This is the soft cover of the roller that lays dicing tape on a 200 mm wafer and on the 276 mm wide steel frame round it, pressing with 50 N while the wafer may be at 80 °C and the two may lie up to 0.2 mm apart in height. It sits on an aluminium tube 28 mm outside and 300 mm long, whose axis stands 28.8 mm above the frame's top when raised and can be lowered by at most 12.3 mm. With the roller down, the edge that peels the tape off its liner is 19.5 mm from the axis and must not be touched; the pass must leave no bubbles or marks, and 60 covers are made a year.

Silicone suits the job because it stays elastic at 80 °C and gives way over the small step between wafer and frame. It is vulcanised directly on the primed tube, so it cannot creep round under the rolling load. The mould has no seam along the face, since a ridge there would print a line on every tape.

- **Outside diameter:** 35 mm. The lowered axis can come to 28.8 − 12.3 = 16.5 mm above the frame, so a smaller radius would never touch it. The peel edge limits the radius to 19.5 mm. At 17.5 mm the roller reaches the frame with 1 mm of travel in hand and passes the edge with 2 mm.
- **Wall:** this leaves 3.5 mm of rubber on the 28 mm tube, many times the 0.2 mm step.
- **Length:** 300 mm, the full tube, so it overlaps the frame by 12 mm on each side.

The part in OpenSCAD (millimetres):

```openscad
// Press rubber.

$fn = 96;

FACE = 300;
PRESS_D = 35;
PRESS_CORE = 28;

eps = 0.01;

module ring(bore, d, length) {
    difference() {
        cylinder(d = d, h = length);
        translate([0, 0, -eps])
            cylinder(d = bore, h = length + 2 * eps);
    }
}

ring(PRESS_CORE, PRESS_D, FACE);
```
